Two of these position a removable tooling plate on a slide's carriage, and grease flows through one of them, from the plate into the carriage. Both are alike.

Measure from the joint between plate and carriage. Above it, the plate has a 4 mm hole, reamed 3 mm deep and drilled on to 4.2 mm. Below it, the carriage has a 4 mm H7 hole, 5 mm deep and drilled on to 5.7 mm, with a grease way in its floor that must stay open. In one of the plate's holes the grease comes in from the side, through a 2.5 mm way centred 2.8 mm above the joint, which must stay open too. An O-ring, 4 mm inside and 1 mm thick, lies round the part at the joint, in a recess in the plate 6.5 mm wide and 0.75 mm deep, and seals on the faces. The recess and a chamfer take the first 1.05 mm of the plate's hole.

The part must stay in the plate when the plate is lifted off, and slip easily into the carriage each time. Screws carry the loads by friction, so it only locates. Its surface must not rust between changes. 600 a year.

One end must hold and the other must slip, both in 4 mm holes, so the outside has two diameters. The upper end is 4.04 mm and presses into the plate. The lower end is 3.96 mm and slides into the carriage. A short taper joins them and leads the O-ring onto the upper end; the chamfer at the top leads the press fit in.

The length is 7 mm: 3 mm enters the plate and 4 mm enters the carriage, which leaves 1.7 mm above the floor of its hole for the grease. In the plate, 1.65 mm grips, between the chamfer under the recess and the sleeve's own, which is enough because the lower end slides out freely. The sleeve covers the lower part of the side way and leaves the top 1.05 mm open, about 2 mm², so it must be pressed in until 4 mm stands out, and no deeper. A 2 mm bore passes the grease and leaves nearly 1 mm of wall, enough for a part that only locates.

It is turned, drilled and parted in one chucking, so both diameters run true to each other. Stainless 303 machines easily and does not rust on the bench. Both ends have 0.3 mm chamfers, so that the sleeve finds its hole and does not cut the O-ring.

CAD program (CadQuery, mm):

```python
"""Locating sleeve. Its lower end, on z = 0, slips into the carriage; its upper end is pressed into the plate. The joint between them is at z = 4."""

import cadquery as cq

MOUTH = 0.3
FEED_D = 2
LOCATOR_SLIP, LOCATOR_PRESS, LOCATOR_L, LOCATOR_IN = 3.96, 4.04, 7, 3


def half_section(points):
    """The sketch of a turned shape about z, from (diameter, z)."""
    return cq.Workplane("XZ").polyline([(d / 2, z) for d, z in points]).close()


step = LOCATOR_L - LOCATOR_IN
result = half_section([(FEED_D, 0), (LOCATOR_SLIP - 2 * MOUTH, 0), (LOCATOR_SLIP, MOUTH), (LOCATOR_SLIP, step), (LOCATOR_PRESS, step + MOUTH),
                       (LOCATOR_PRESS, LOCATOR_L - MOUTH), (LOCATOR_PRESS - 2 * MOUTH, LOCATOR_L), (FEED_D, LOCATOR_L)]).revolve(360, (0, 0, 0), (0, 1, 0))
```
